Behind a welding robot's elbow, this part carries a 4.6 kg wire feeder and steadies its wire inlet, which is at welding potential and must not touch earthed metal. From the elbow's upright pad (x to the rear, y left, z up from the elbow's axis), the pad has M6 threads at y = −16 and 12, z = 34 and 62; the feeder's insulating foot stands at z = 100 with M6 threads in its underside at x = 25 and 85, y = −14 and 22, and the 18 mm inlet runs back along y = 0, z = 200, to be held near x = 220 in a rubber bush for a 28 mm hole. The lower arm sweeps past beyond y = −95, or beyond y = −47 within 170 mm of the elbow's axis, where its stop pin, 80 to 96 mm from that axis, reaches in to y = −40; people pull on the far end with 200 N, and 2,000 are needed yearly.

Pad, foot and inlet lie in three planes that follow one another, so one strip of sheet can join them without a weld: a flange down the pad, a shelf under the feeder, and an upright behind it. I cut it by laser from 5 mm S235, bend it three times and paint it.

The hand's pull decides the thickness. 200 N at the upright's top, 225 mm behind the upper screw row and 218 mm above it, gives up to 63 N m. At that row the flange is 94 mm wide less two 6.6 mm holes, so 63,000 / 337 mm³ is about 187 MPa, against a yield point of 235.

The upright rises past the inlet, with a 28 mm hole on its line for the insulating bush, and two 9 mm holes near its top. The shelf widens to the rear, and a short apron is bent down along its right edge; its outer face, at y = −89, stays clear of the lower arm. So does the flange's right edge, at y = −37, 3 mm from the arm's stop pin. All bends have a 5 mm inner radius.

The model, in FreeCAD:

```python
"""Feeder bracket. Here x runs forward from the elbow's axis, with the pad's face at x = -80, and z = 0 is the shelf's underside, 95 above that axis; y is as in the brief."""

import FreeCAD as App
import Part
from FreeCAD import Vector
from math import cos, pi, tan

ELBOW_RISE = 200  # from the elbow's axis up to the wire inlet's line
CLEAR = {3: 3.4, 4: 4.5, 5: 5.5, 6: 6.6, 8: 9, 10: 11, 16: 18}
K = 0.38


def grid(us, vs):
    return [(u, v) for u in us for v in vs]


def corners(*points):
    """The face inside an outline, from its corners (u, v, r) in anticlockwise order."""
    arcs = []
    for a, (u, v, r), b in zip(points[-1:] + points[:-1], points, points[1:] + points[:1]):
        corner = Vector(u, v, 0)
        before = (corner - Vector(a[0], a[1], 0)).normalize()
        after = (Vector(b[0], b[1], 0) - corner).normalize()
        turn = before.getAngle(after)
        trim = r * tan(turn / 2)
        middle = corner + (after - before).normalize() * (r / cos(turn / 2) - r)
        arcs.append((corner - before * trim, middle, corner + after * trim))
    edges = []
    for a, b in zip(arcs, arcs[1:] + arcs[:1]):
        edges.append(Part.Arc(*a).toShape())
        edges.append(Part.LineSegment(a[2], b[0]).toShape())
    return Part.Face(Part.Wire(edges))


def half_bend(t):
    """Half of the flat that a square bend takes."""
    return pi / 4 * t * (1 + K)


def holes(d, places):
    return [Part.makeCylinder(d / 2, BRACKET, Vector(u, v, 0)) for u, v in places]


BRACKET_FACE = -80
BRACKET_SCREWS = grid((-16, 12), (34, 62))
BRACKET = 5  # the sheet's thickness, for a hand's 200 N
SHELF, FEEDER_SCREWS = 100 - BRACKET, grid((-165, -105), (-14, 22))
FLANGE_BEND, UPRIGHT_BEND, APRON_BEND = BRACKET_FACE - 2 * BRACKET + half_bend(BRACKET), -300, -84
INLET_BUSH = 28

# The flat
outline = corners((-10, -37, 5), (-10, 57, 5), (-120, 57, 10), (-150, 42, 10), (-480, 42, 8), (-480, -76, 8),
                  (-287, -76, 2), (-287, -120, 8), (-215, -120, 8), (-190, -94, 4), (-190, -70, 4), (-130, -37, 10))
cutters = [
    *holes(CLEAR[6], FEEDER_SCREWS),
    *holes(CLEAR[6], [(FLANGE_BEND + half_bend(BRACKET) + SHELF - BRACKET - z, y) for y, z in BRACKET_SCREWS]),
    *holes(INLET_BUSH, [(UPRIGHT_BEND - half_bend(BRACKET) - ELBOW_RISE + SHELF + 2 * BRACKET, 0)]),
    *holes(9, grid((-466,), (-62, 28))),
]

# Bends (from, to, angle) that fold what lies to the right of their line
bends = [
    (Vector(FLANGE_BEND, -40, 0), Vector(FLANGE_BEND, 60, 0), -90),
    (Vector(UPRIGHT_BEND, 50, 0), Vector(UPRIGHT_BEND, -80, 0), 90),
    (Vector(-290, APRON_BEND, 0), Vector(-180, APRON_BEND, 0), -90),
]

t = BRACKET
up = Vector(0, 0, 1)
piece = outline.extrude(up * t).cut(Part.makeCompound(cutters))
zone = 2 * half_bend(t)
for a, b, angle in bends:
    along = (b - a).normalize()
    out = along.cross(up)
    start = a - out * (zone / 2)
    beyond = Part.makeBox(400, a.distanceToPoint(b), t)
    beyond.Placement = App.Placement(start, App.Rotation(out, along, up, "XYZ"))
    root = min(piece.common(beyond).Faces, key=lambda face: (face.CenterOfMass - start).dot(out))
    flange = piece.common(beyond.translated(out * zone))
    hinge = start + up * (2 * t if angle > 0 else -t)
    axis = along * (-1 if angle > 0 else 1)
    bend = root.revolve(hinge, axis, abs(angle))
    flange = flange.translated(out * -zone).rotated(hinge, axis, abs(angle))
    piece = piece.cut(beyond).multiFuse([bend, flange]).removeSplitter()

result = piece
Part.show(result)
```
